One upper arm is to fit both sides of a small teaching robot, so we need 600 a year. It holds the shoulder's roll servo and carries the forearm.

Datum: the roll axis, at the servo's tab plane; the output points rearward. Servo: case 22.8 × 12.2 mm, 15.9 deep, shaft 6.1 from the short end, where the lead comes out. Two 2 × 8 mm screws for plastics hold its tabs, 27.8 mm apart and evenly about the case. The shoulder's fork spans it, with faces 13 mm behind and 21 mm ahead of the datum, and has a 3.2 mm pivot hole in front.

The elbow axis is parallel, 44 mm down. The forearm's housing is 15.5 mm wide with 3.2 mm corners, ends 11.5 mm above that axis and swings 75° each way. Its horn, a 7 mm hub with one arm that reaches 14.6 mm from the axis, ends 15.2 mm behind the tab plane. In front the housing ends at 20.5 mm, and a 3 mm pin sticks out 2.4 mm.

The elbow's lead, with a plug of 2.44 × 7.62 mm, must pass up the arm and leave at the top with the shoulder's. Forearm and load weigh 32 g. The elbow's servo gives up to 0.18 N m when the hand is held.

The load is small: 0.032 × 9.81 × 0.0565 = 0.018 N m at the elbow, even with all the weight at the hand's tip. The stalled servo gives ten times as much, 0.18 N m, but that twists the 4 × 15.5 mm bridge with only 180 / (0.28 × 15.5 × 4²) = 2.6 N/mm², which ABS bears easily. Assembly and the lead decide the shape.

A servo sleeve on top runs into a fork below, as one ABS filament print. It lies on its side, with the fork's U in the plane of the layers, because the arms spring open over the forearm. They are 5.5 mm thick and 34 mm apart. A screw clamps the rear one to the elbow's horn and shaft, and the front one has a blind hole for the pin.

The bridge is 4 mm thick and 18.3 mm above the elbow. The forearm's end sweeps 12.7 mm, so 5.6 mm is left for the lead's loop.

The plug enters through a 3.4 × 9 mm slot in the bridge before the servo goes in. The lead then lies in a lane 3.5 mm wide beside the pivot's bar and leaves by a flared window.

The model, in CadQuery:

```python
"""Upper arm, upright: x points rearward and z up. The origin lies on the roll axis, 3.5 mm ahead of the servo's tab plane."""

import math
import cadquery as cq

CASE_L, CASE_W, CASE_UP, CASE_DOWN, CASE_END = 22.8, 12.2, 6.5, 15.9, 6.1
TAB_PITCH = 27.8
COLLAR_H = 4
SPLINE_H = 3
CASE_MID = CASE_END - CASE_L / 2
TAB_X = (CASE_MID + TAB_PITCH / 2, CASE_MID - TAB_PITCH / 2)
COLLAR_TOP = CASE_UP + COLLAR_H
HORN_HUB = 7
HORN_ROOT = 5.4
HORN_TIP = 3.6
HORN_REACH = 14.6
HORN_TOP = COLLAR_TOP + SPLINE_H + 1.7
FORK_SCREW = (6, 4, 1.6)
PILOT = 1.6
PILOT_DEPTH = 6.8
SCREW_HOLE = 2.4
PLAY, LEAD_IN, LEAD_TAPER, EDGE = 0.2, 0.4, -35, 1.5
END_PLAY = 0.6  # at each end of a pocket, under the tabs: together they pass the lead, folded against the case
HUB_PLAY, GLUE_GAP = 0.1, 0.1  # a side, but across a glued pin; a horn's arm has none, and wedges in its seat
SLEEVE_W, SLEEVE_D, SLEEVE_NEAR, SLEEVE_FAR, SLEEVE_R, SLEEVE_EDGE, SLEEVE_RIM = 15.5, 20.5, 11.5, 21.5, 3.2, 2, 0.6  # near and far: the two ends, from the axis
CHASE_T, CHASE_W, NOOK, NOOK_TOP = 2.7, 9, 9.4, 9  # ways for the leads and their plugs
CHASE_NEAR = CASE_DOWN + PLAY
CHASE_FAR = CHASE_NEAR + CHASE_T
PIVOT_BAR = 5.6  # crosses a pocket's floor and takes the pivot
DOWEL_D, DOWEL_L, DOWEL_OUT, DOWEL_END = 3, 6, 2.4, 0.4  # idle pivot of every fork: an ISO 2338 pin, and the room at its end
ROLL_CATCH = (0.3, 1.2)
RAMP_L, RAMP_LEAD = 7.5, 0.8  # the ramps to the seats of horn and pin begin this far from the axis, and this much deeper than the ends of horn and pin
FORK_GAP, HORN_FACE = 0.5, 13  # a fork's inner faces: off the sleeve's bottom, and over the tabs
IDLE_FACE = SLEEVE_D + FORK_GAP
FORK_W, FORK_T, FORK_R = 16, 6, 3
WEB_LOW, WEB_T = COLLAR_TOP + 0.3, 5.5  # only for FORK_SEAT: the shoulder fork's web, from the tabs of the servo that swings it
FORK_SEAT = WEB_LOW + WEB_T  # where the head of a screw through a fork bears
SHIN_BLEND = 3
UPPER_ARM = 44
ARM_X, ELBOW_BRIDGE, ELBOW_T = 3.5, 4, 5.5
PLUG_WAY = 3.4


def seat(origin, along, output):
    """A place: z is output, and x is along."""
    return cq.Location(cq.Plane(origin=origin, xDir=along, normal=output))


def block(x, y, z):
    """A box between two values on each axis."""
    middle = (sum(x) / 2, sum(y) / 2, sum(z) / 2)
    return cq.Workplane("XY", origin=middle).box(abs(x[1] - x[0]), abs(y[1] - y[0]), abs(z[1] - z[0]))


def across(width):
    return -width / 2, width / 2


def rod(radius, z, height):
    """A cylinder on the z axis, upward from z."""
    return cq.Workplane("XY", origin=(0, 0, z)).circle(radius).extrude(height)


def flare(origin, length, width, height):
    """A rectangular mouth that widens from its origin over a height."""
    wider = 2 * abs(height) * math.tan(math.radians(-LEAD_TAPER))
    return (
        cq.Workplane("XY", origin=origin)
        .rect(length, width)
        .workplane(offset=height)
        .rect(length + wider, width + wider)
        .loft()
    )


ARM_SEAT = seat((ARM_X, 0, 0), (0, 0, 1), (1, 0, 0))
ELBOW_HORN = seat((ARM_X, 0, -UPPER_ARM), (0, 0, 1), (1, 0, 0))


def sleeve():
    return (
        block((-SLEEVE_FAR, SLEEVE_NEAR), across(SLEEVE_W), (-SLEEVE_D, 0))
        .edges("|Z").fillet(SLEEVE_R)
        .faces("<Z").edges().fillet(SLEEVE_EDGE)
        .faces(">Z").edges().fillet(SLEEVE_RIM)
    )


def servo_pocket():
    """The room of a servo, with a lead-in, pilots for its tab screws and a nook for its lead."""
    length, width = CASE_L + 2 * END_PLAY, CASE_W + 2 * PLAY
    pilots = (
        cq.Workplane("XY", origin=(0, 0, -PILOT_DEPTH))
        .pushPoints([(x, 0) for x in TAB_X])
        .circle(PILOT / 2)
        .extrude(PILOT_DEPTH)
    )
    return (
        block((CASE_MID - length / 2, CASE_MID + length / 2), across(width), (-CHASE_FAR, -LEAD_IN))
        .union(flare((CASE_MID, 0, -LEAD_IN), length, width, LEAD_IN))
        .union(pilots)
        .union(block((CASE_END, NOOK), across(CHASE_W), (-CHASE_FAR, -NOOK_TOP)))
        .cut(block(across(PIVOT_BAR), across(SLEEVE_W), (-SLEEVE_D, -CHASE_NEAR)))
    )


def pivot_pocket():
    """A servo's room, and the blind hole in which its pivot pin is glued."""
    lead_in = cq.Solid.makeCone(DOWEL_D / 2 + PLAY, DOWEL_D / 2 - PLAY, LEAD_IN, cq.Vector(0, 0, -SLEEVE_D))
    return (
        servo_pocket()
        .union(rod((DOWEL_D + GLUE_GAP) / 2, -SLEEVE_D, DOWEL_L - DOWEL_OUT + GLUE_GAP))
        .union(lead_in)
    )


def ramp(width, face, end, catch):
    """The way of a horn or pin from an arm's tip. It begins deeper than the seat and rises to a catch, behind which the arm springs back"""
    crest, mouth = end - math.copysign(catch, end), end + math.copysign(RAMP_LEAD, end)
    return (
        cq.Workplane("XZ", origin=(0, width / 2, 0))
        .polyline([(0, face), (0, crest), (-width / 2, crest), (-RAMP_L, mouth), (-FORK_W, mouth), (-FORK_W, face)])
        .close()
        .extrude(width)
    )


def horn_seat(catch):
    face = HORN_FACE - SHIN_BLEND
    tip = HORN_REACH - HORN_TIP / 2
    return (
        cq.Workplane("XY", origin=(0, 0, face))
        .moveTo(0, -HORN_ROOT / 2)
        .lineTo(tip, -HORN_TIP / 2)
        .threePointArc((HORN_REACH, 0), (tip, HORN_TIP / 2))
        .lineTo(0, HORN_ROOT / 2)
        .close()
        .extrude(HORN_TOP - face)
        .union(rod(HORN_HUB / 2 + HUB_PLAY, face, HORN_TOP - face))
        .union(ramp(HORN_HUB + 2 * PLAY, HORN_FACE - LEAD_IN, HORN_TOP, catch))
    )


def snap_seats(horn_catch, pin_catch):
    """Blind seats in the two arms of a fork, into which horn and pin snap behind square catches."""
    pin_room = DOWEL_OUT + DOWEL_END
    return (
        horn_seat(horn_catch)
        .union(rod((DOWEL_D + PLAY) / 2, -SLEEVE_D - pin_room, pin_room))
        .union(ramp(DOWEL_D + 2 * PLAY, -SLEEVE_D, -SLEEVE_D - DOWEL_OUT, pin_catch))
    )


def roll_seats():
    """A fork whose front is smooth: a screw from behind clamps arm and horn to the spline."""
    return (
        snap_seats(*ROLL_CATCH)
        .union(rod(SCREW_HOLE / 2, HORN_TOP, FORK_T))
        .union(rod(FORK_SCREW[1] / 2 + PLAY, FORK_SEAT, FORK_T))
    )


def fork():
    """Arms on both sides of the elbow's servo, and a web that bridges them, with round tips and edges."""
    back = -SLEEVE_FAR - PLAY
    idle, horn = ARM_X - IDLE_FACE, ARM_X + HORN_FACE
    gap = (
        block((idle, horn), across(2 * SLEEVE_W), (back - 2 * UPPER_ARM, back - ELBOW_BRIDGE))
        .edges("|Y and >Z").fillet(FORK_R)
    )
    tips = (
        cq.Workplane("YZ", origin=(-UPPER_ARM, 0, 0))
        .slot2D(2 * UPPER_ARM + SLEEVE_W, SLEEVE_W, 90)
        .extrude(2 * UPPER_ARM)
    )
    return (
        block((idle - ELBOW_T, horn + ELBOW_T), across(SLEEVE_W), (back - UPPER_ARM, back))
        .edges("|Y and >Z").fillet(FORK_R + min(ELBOW_T, ELBOW_BRIDGE) - 1)
        .cut(gap)
        .intersect(tips)
        # all but the smooth seams, of which those of the round tips lie level with the elbow's axis
        .edges("not |Y")
        .filter(lambda e: abs(e.Center().z + UPPER_ARM) > 0.01)
        .fillet(EDGE)
    )


def lead_window():
    """Where the leads leave the end of an arm's sleeve, over flared edges."""
    x, z = ARM_X - (CHASE_FAR + NOOK_TOP) / 2, SLEEVE_NEAR - 2 * LEAD_IN
    length = CHASE_FAR - NOOK_TOP
    return (
        block((x - length / 2, x + length / 2), across(CHASE_W), (z + CASE_END - SLEEVE_NEAR, z))
        .union(flare((x, 0, z), length, CHASE_W, 2 * LEAD_IN))
    )


# the sleeve runs into the bridge
sleeve_run = (
    block((ARM_X - SLEEVE_D, ARM_X), across(SLEEVE_W), (-SLEEVE_FAR - ELBOW_BRIDGE / 2, 0))
    .edges("|Z and <X").fillet(SLEEVE_EDGE)
    .edges("|Z and >X").fillet(SLEEVE_RIM)
)

# the elbow's lead is laid here before the servo goes in
lead_way = block(
    (ARM_X - CHASE_FAR, ARM_X - CHASE_NEAR),
    (PIVOT_BAR / 2, CASE_W / 2 + PLAY),
    (-PIVOT_BAR / 2, SLEEVE_NEAR - SLEEVE_R),
)

plug_x = ARM_X - CHASE_FAR
plug_z = 2 * LEAD_IN - SLEEVE_FAR - PLAY - ELBOW_BRIDGE

arm = (
    fork()
    .union(sleeve().val().moved(ARM_SEAT))
    .union(sleeve_run)
    .cut(pivot_pocket().val().moved(ARM_SEAT))
    .cut(lead_window())
    .cut(lead_way)
    .cut(block((plug_x, plug_x + PLUG_WAY), across(CHASE_W), (plug_z, plug_z + SLEEVE_FAR / 2)))
    .cut(flare((plug_x + PLUG_WAY / 2, 0, plug_z), PLUG_WAY, CHASE_W, -FORK_R))
    .cut(roll_seats().val().moved(ELBOW_HORN))
)

result = arm
```
